In a spring-applied holding brake, this plate is pushed 0.2 mm off a ring magnet by nine springs of 51 N at radius 50.5, and presses on a friction disc that rubs between radii 41 and 46.5. The magnet's pole faces lie between radii 27 and 33.5 and between 46 and 55; the inner one works at about 1 T when it pulls the plate back. Three round spacers, 6.4 mm thick, stand at radius 50.5, at 15, 135 and 255 degrees, and must take the plate's half of the 14 N m. A hub 54.2 mm across its corners turns inside it. 10,000 a year.

The plate is both magnetic path and friction face, so it is mild steel: blanked, then ground on both faces, because its thickness enters the 0.2 mm gap directly.

Flux from the inner pole, 1,235 mm² of face, has to cross the plate at radius 33.5. At 3.75 mm thick the section there is 2π x 33.5 x 3.75 = 789 mm², so the steel works near 1.6 T, below saturation.

The outside is 110 mm, level with the outer pole. The 56 mm bore clears the hub's corners by 0.9 mm. Three open notches, 6.6 mm wide, slide on the spacers with 0.2 mm of play and pass on the torque: 7 / 0.0505 / 3 = 46 N each. No separate guide is needed.

The part in OpenSCAD (millimetres):

```openscad
// Brake armature. Three notches slide on the spacers and pass the torque to them.

$fn = 192;

BRAKE_D = 110;
BRAKE_CIRCLE_R = 50.5;
SPACER_ANGLES = [15, 135, 255];
ARMATURE_T = 3.75;
ARMATURE_ID = 56;
SPACER_D = 6.4;
SPACER_PLAY = 0.2;

notch = SPACER_D + SPACER_PLAY;

module notch_slot() {
    hull()
        for (x = [0, notch])
            translate([BRAKE_CIRCLE_R + x, 0])
                circle(d = notch);
}

module armature() {
    linear_extrude(height = ARMATURE_T)
        difference() {
            circle(d = BRAKE_D);
            circle(d = ARMATURE_ID);
            for (a = SPACER_ANGLES)
                rotate(a)
                    notch_slot();
        }
}

armature();
```
